A toy drone's lithium pouch cell rests on the floor of its bay, under a thin plastic sheet and a deck that carries a warm video board.

What the part between cell and sheet must do:
- fill the gap of 1.0 mm above the cell, and hold the cell down so that it doesn't rattle in flight or in falls from 1.5 m;
- give way as the pouch swells with age, by up to 0.5 mm;
- slow the heat from the 0.8 W board;
- stay within the pouch's upper face, 17 × 23 mm with edges rounded to about 1 mm, and within the sheet, 16.6 × 22 mm;
- stick to the cell and to the sheet, so that all three go in from below as one.

The cell weighs 6 g. One is needed per drone, 200,000 a year.

Something that presses, yields and insulates at once is a foam pad. It is die cut from foam with adhesive on both faces, which costs little and lets the assembler stick it to the cell, and the plastic sheet to it, before loading.

The pad is 1.5 mm thick when free and is squeezed by a third in the 1.0 mm gap. That preload keeps the cell on its floor. If the pouch swells by 0.5 mm, half a millimetre is left for the foam, so it presses harder but isn't crushed solid.

At 16 × 21 mm it covers nearly all of the pouch's flat face, which spreads the pressure over the foil, and it stays inside the sheet's outline. The air held in its cells slows the heat from above. The corners are rounded to 1 mm, so they don't lift as the cell slides in.

The part in OpenSCAD (millimetres):

```openscad
// Battery pad.

$fn = 96;

cell_pad = [16, 21, 1.5];  // drawn free and squeezed by a third; it keeps the video board's heat off the cell
pad_r = 1;

module pad(size) {
    linear_extrude(size[2])
        offset(r = pad_r)
            square([size[0] - 2 * pad_r, size[1] - 2 * pad_r], center = true);
}

pad(cell_pad);
```
